A small circuit board joins a toy car's cell holder to two motors and a control lead. It lies on the holder's back, clamped by the holder's two M2.5 screws under 6 mm spacers. We need 10,000 a year, for 6 V and under 1 A.

Datum: midway between those screws, which sit at x ±30.

- The holder covers x ±26.25, y ±24.25, and its two screw ears, 8 mm wide and 2 mm thick, reach out to x ±34. Its solder pins, 0.8 × 0.3 mm, come up at x −26.4, y ±17.4.
- Three upright sockets, with two, two and four 0.5 mm square pins at 2 mm pitch, need 8 mm of height on the holder's side. Place them where that is free, with a 3.2 × 4.5 mm fuse.
- One motor wire drops through at x −40, y 0, and needs a 4 mm hole.
- Two M3 screw ends reach into the board's thickness at x ±20, y 10.
- Rails begin at x ±45.
- The cells' plus, on the pin at y 17.4, goes through the fuse to the lead's socket, and minus goes straight there. The lead's other two ways feed both motors in series, the rear one reversed.

The sockets stand on the holder's side, so they can only go beside it, in the strip between its end and the rail. That gives the outline: a narrow stem across both screws and a wing at one end.

The stem is 69 × 9 mm, enough for the 6 mm spacers with 1.5 mm to spare at each side. It passes the M3 screw ends with 4 mm between. The wing runs from x −44 to −24 and is 43 mm wide, which takes in both solder pins, stays 1 mm off the rail and ends 2.5 mm short of the nearer screw end.

All socket pins stand on one line at x −36, in 0.75 mm holes, since a 0.5 mm square pin measures 0.71 mm across its corners. The holder's pins get 1.1 mm holes, the screws 2.7 mm.

It is ordinary FR4, 1.6 mm thick, with all corners rounded to 1.5 mm for the router.

Bare laminate would connect nothing, so the board carries copper 35 µm thick on both faces: tracks 1 mm wide, a 3.2 × 1.8 mm pad under each end of the fuse, and plated pin holes with a ring 0.35 mm wide round each. The fuse sits at x −30, y 13, with its tracks on the holder's side. All other tracks run on the opposite face, 0.5 mm or more clear of the spacers. The narrowest gap in the copper is 0.55 mm, between the rings of neighbouring socket pins.

The lead's ways at y 10, 12, 14 and 16 are rear motor, front motor, minus and fused plus. Each motor has its plus on the way at the lower y. The two motors' minus ways are joined, which puts them in series with the rear one reversed.

Plating narrows a hole by about 0.05 mm, which would leave 0.70 mm for the sockets' pins, so the pin holes are drilled larger and measure 0.75 and 1.1 mm once plated. The program draws them at these finished sizes, not at the larger drilled ones.

The part in build123d (millimetres):

```python
"""Board. The bare board, its parts' side toward +z: a stem across both holder screws, and a wing for the sockets."""

from build123d import *

PITCH = 10
HOLE = 4  # passes the motor wire
LUG_THICK = 0.3
CELLS = 4
HOLDER_LENGTH = 52.5
CELL_PITCH = 11.6
EAR_PITCH = 6 * PITCH
EAR_HOLE = 2.7
HOLDER_PIN_HOLE = 1.1
BOARD_THICK, BOARD_CORNER, BOARD_STEM = 1.6, 1.5, 9
WING_X, WING_WIDTH = (-44, -24), 43  # the part that stands out beside the holder
WIRE_HOLE_X = -4 * PITCH  # where one motor wire drops through
SOCKET_X, SOCKETS = -36, ((-17, 2), (-8, 2), (13, 4))  # front motor, rear motor, lead: place and number of ways
WAY_PITCH = 2
SOCKET_PIN_HOLE = 0.75
HOLDER_PIN_X, HOLDER_PIN_Y = -(HOLDER_LENGTH + LUG_THICK) / 2, (CELLS - 1) * CELL_PITCH / 2
COPPER, TRACK_WIDTH, PIN_RING = 0.035, 1, 0.35  # thickness; width of the tracks and of the ring round each pin hole
FUSE_AT, FUSE_PAD, FUSE_PAD_PITCH = (-30, 13), (3.2, 1.8), 5.2
BACK_TRACKS = (  # on z = 0, each from corner to corner
    ((HOLDER_PIN_X, -HOLDER_PIN_Y), (-25.5, -HOLDER_PIN_Y), (-25.5, 14), (SOCKET_X, 14)),  # the cells' minus to the lead
    ((SOCKET_X, 10), (-34, 10), (-34, -9), (SOCKET_X, -9)),  # lead to the rear motor's plus
    ((SOCKET_X, 12), (-38, 12), (-38, 6), (SOCKET_X, 6), (SOCKET_X, -4), (-40, -4), (-40, -18), (SOCKET_X, -18)),  # lead to the front motor's plus
    ((SOCKET_X, -7), (-38, -7), (-38, -16), (SOCKET_X, -16)),  # joins the two motors' minus
)
PARTS_TRACKS = (  # on the parts' side
    ((HOLDER_PIN_X, HOLDER_PIN_Y), (-30, HOLDER_PIN_Y), (-30, 15.6)),  # the cells' plus to the fuse
    ((-30, 10.4), (-33, 10.4), (-33, 16), (SOCKET_X, 16)),  # fuse to the lead
)

with BuildPart() as board:
    with BuildSketch() as outline:
        Rectangle(EAR_PITCH + BOARD_STEM, BOARD_STEM)
        with Locations((sum(WING_X) / 2, 0)):
            Rectangle(WING_X[1] - WING_X[0], WING_WIDTH)
        fillet(outline.vertices(), BOARD_CORNER)
    extrude(amount=BOARD_THICK)
    for side, tracks in ((0, BACK_TRACKS), (1, PARTS_TRACKS)):  # the copper, before the holes go through it
        with BuildSketch(Plane.XY.offset(side * BOARD_THICK)):
            for track in tracks:
                for (x1, y1), (x2, y2) in zip(track, track[1:]):
                    with Locations(((x1 + x2) / 2, (y1 + y2) / 2)):
                        Rectangle(abs(x2 - x1) + TRACK_WIDTH, abs(y2 - y1) + TRACK_WIDTH)
            with Locations((HOLDER_PIN_X, 0)), GridLocations(0, 2 * HOLDER_PIN_Y, 1, 2):
                Circle(HOLDER_PIN_HOLE / 2 + PIN_RING)
            for y, ways in SOCKETS:
                with Locations((SOCKET_X, y)), GridLocations(0, WAY_PITCH, 1, ways):
                    Circle(SOCKET_PIN_HOLE / 2 + PIN_RING)
            if side:
                with Locations(FUSE_AT), GridLocations(0, FUSE_PAD_PITCH, 1, 2):
                    Rectangle(*FUSE_PAD)
        extrude(amount=COPPER if side else -COPPER)
    with GridLocations(EAR_PITCH, 0, 2, 1):
        Hole(EAR_HOLE / 2)
    with Locations((WIRE_HOLE_X, 0)):
        Hole(HOLE / 2)
    with Locations((HOLDER_PIN_X, 0)), GridLocations(0, 2 * HOLDER_PIN_Y, 1, 2):
        Hole(HOLDER_PIN_HOLE / 2)
    for y, ways in SOCKETS:
        with Locations((SOCKET_X, y)), GridLocations(0, WAY_PITCH, 1, ways):
            Hole(SOCKET_PIN_HOLE / 2)

result = board.part
```
